This is the foot of a small tilting rotary table for milling and drilling machines. In mm: heights from the sole, other distances from the hinge axis.
- Hinge: 9 pin, 19 up, carried on both sides of an 82 wide head.
- Stops, 11 up: the head lands 37 to 78 in front when flat, 18 to 22 behind when upright.
- Clamp, left side: M6 bolt and 18 washer, 18.5 out, swinging from level in front to straight above. It pulls 8.3 kN to hold 19 N m.
- Scale strip: 11 wide, inside radius 27.5; M3 screws 7 behind (top) and 9.8 below (front).
- Four M6 bolts, 7.6 high with washers. Two sit under 4.5 deep pockets in the head, 37 forward and 24 off centre; two stay in reach.
- It stands unbolted with the head upright, the tool's centre of mass about 16 behind.
- Chips, oil; 1,500 a year.

The base must hinge the head, stop it at two slopes and take a hard clamp. It is sand-cast iron, milled, reamed and painted: 1,500 a year does not repay a permanent mould, and iron adds weight low down. The plate's edge has 1.5 degrees of draft.

The top of the 11 mm plate is both stops. A 12 mm cheek stands against the head's left side, so the clamp squeezes it instead of bending it. Its 27.5 mm radius suits the scale and the whole washer (18.5 + 9). The 7 mm slot runs from -4 to 100 degrees, so the stops end the tilt, not the bolt. The right-hand ear stands 0.3 mm clear of the head.

The plate reaches 43 mm behind the hinge, 27 mm past the centre of mass. Bolt seats are sunk 4 mm, which with the pockets gives the bolts 8.5 mm of height. The rear slots open at the back edge, clear of the flat head.

The model, in CadQuery:

```python
"""Base. The origin is on the sole, under the rotary table's axis with the head flat, 37 in front of the hinge axis; y runs to the back."""

import cadquery as cq
from math import cos, radians, sin, tan

PITCH = {3: 0.5, 4: 0.7, 5: 0.8, 6: 1, 10: 1, 14: 1}  # ISO metric threads
DRAFT = 1.5


def polar(r, angle, centre=(0, 0)):
    return centre[0] + r * cos(radians(angle)), centre[1] + r * sin(radians(angle))


PLATE_T, PLATE_EDGE_R, PLATE_CORNER_R = 11, 1.5, 12
SIDE = 41  # table axis to the housing's sides and front
CHEEK_BACK = 48
BASE_BACK = 80  # far enough back to stand with the table upright
BASE_LEFT = -SIDE - 0.8
BASE_OUTLINE = [(-25, BASE_BACK), (BASE_LEFT, 61), (BASE_LEFT, -19.7), (-19, -42.5), (18, -42.5), (51, -33), (51, BASE_BACK)]
HINGE_Y, HINGE_Z, PIN_D = 37, 19, 9
CHEEK_T, CHEEK_R = 12, 27.5
LUG_X, LUG_T, LUG_R = SIDE + 0.3, 7.5, 9  # second hinge eye
ARC_R, ARC_W, ARC_ENDS = 18.5, 7, (-4, 100)  # clamp slot
FRONT_MOUNTS = [(-24, 0), (24, 0)]  # bolt slots under the housing
MOUNTS = FRONT_MOUNTS + [(-14, BASE_BACK - 2), (14, BASE_BACK - 2)]  # the open pair is in reach with the table flat
MOUNT_W, MOUNT_TRAVEL, MOUNT_SEAT_W = 8, 16, 16  # for M6 bolts with washers
MOUNT_SEAT_DEEP = 4
SCALE_W = 11
SCALE_SCREWS = (7, 10.5)  # from the ends of the cheek's arc, back along its top and down its front
SMALL_THREAD = 5
HEEL = HINGE_Z - PLATE_T  # hinge to the head's underside and to its back, which meet the plate at 0 and 90 degrees
HINGE = cq.Plane((-SIDE, HINGE_Y, HINGE_Z), (0, -1, 0), (-1, 0, 0))  # on the housing's left side; x to the front, y up
SCALE_SEATS = [
    ((-SCALE_SCREWS[0], CHEEK_R), 90),
    (polar(SCALE_SCREWS[1], DRAFT - 90, polar(CHEEK_R, DRAFT)), DRAFT),
]


def tapped(seat, d, depth):
    """A blind thread down from the seat, with its core hole three pitches deeper."""
    thread = seat.circle(d / 2).extrude(-depth)
    core = seat.circle((d - PITCH[d]) / 2).extrude(-depth - 3 * PITCH[d])
    return thread.union(core)


def cheek():
    """In the hinge's plane, with the draft on its front and back."""
    lean = tan(radians(DRAFT))
    front, back = CHEEK_R / cos(radians(DRAFT)), HINGE_Y - CHEEK_BACK
    start, end = ARC_ENDS
    middle = (start + end) / 2
    inner, outer = ARC_R - ARC_W / 2, ARC_R + ARC_W / 2
    return (
        cq.Workplane(HINGE)
        .moveTo(back, -HINGE_Z)
        .lineTo(front + HINGE_Z * lean, -HINGE_Z)
        .lineTo(*polar(CHEEK_R, DRAFT))
        .threePointArc(polar(CHEEK_R, (90 + DRAFT) / 2), (0, CHEEK_R))
        .lineTo(back + (HINGE_Z + CHEEK_R) * lean, CHEEK_R)
        .close()
        # clamp slot
        .moveTo(*polar(outer, start))
        .threePointArc(polar(outer, middle), polar(outer, end))
        .threePointArc(polar(ARC_W / 2, end + 90, polar(ARC_R, end)), polar(inner, end))
        .threePointArc(polar(inner, middle), polar(inner, start))
        .threePointArc(polar(ARC_W / 2, start - 90, polar(ARC_R, start)), polar(outer, start))
        .close()
        .extrude(CHEEK_T)
    )


def lug():
    return (
        cq.Workplane(HINGE)
        .workplane(offset=-SIDE - LUG_X)
        .moveTo(-LUG_R - 0.5, -HEEL - 2)
        .lineTo(LUG_R + 0.5, -HEEL - 2)
        .lineTo(*polar(LUG_R, 3))
        .threePointArc((0, LUG_R), polar(LUG_R, 177))
        .close()
        .extrude(-LUG_T)
    )


def base_plate():
    sole = (
        cq.Sketch()
        .polygon(BASE_OUTLINE + BASE_OUTLINE[:1])
        .vertices()
        .filter(lambda v: v.Y < 0 and v.X < SIDE)
        .fillet(PLATE_CORNER_R)
        .reset()
        .vertices()
        .filter(lambda v: v.X > SIDE or v.Y > 0)
        .fillet(3)
        .reset()
    )
    return (
        cq.Workplane("XY")
        .placeSketch(sole)
        .extrude(PLATE_T, taper=DRAFT)
        .faces(">Z")
        .edges()
        .fillet(PLATE_EDGE_R)
    )


base = base_plate().union(cheek()).union(lug())
base = base.cut(cq.Workplane(HINGE).circle(PIN_D / 2).extrude(3 * SIDE, both=True))

for spot, way in SCALE_SEATS:
    forward, up = polar(1, way)
    origin = HINGE.toWorldCoords((spot[0], spot[1], CHEEK_T - SCALE_W / 2))
    seat = cq.Workplane(cq.Plane(origin, (1, 0, 0), (0, -forward, up)))
    base = base.cut(tapped(seat, 3, SMALL_THREAD))

for width, deep in (MOUNT_W, PLATE_T), (MOUNT_SEAT_W, MOUNT_SEAT_DEEP):
    base = base.cut(
        cq.Workplane("XY", origin=(0, 0, PLATE_T))
        .pushPoints(MOUNTS)
        .slot2D(MOUNT_TRAVEL + width, width, 90)
        .extrude(-deep)
    )

result = base
```
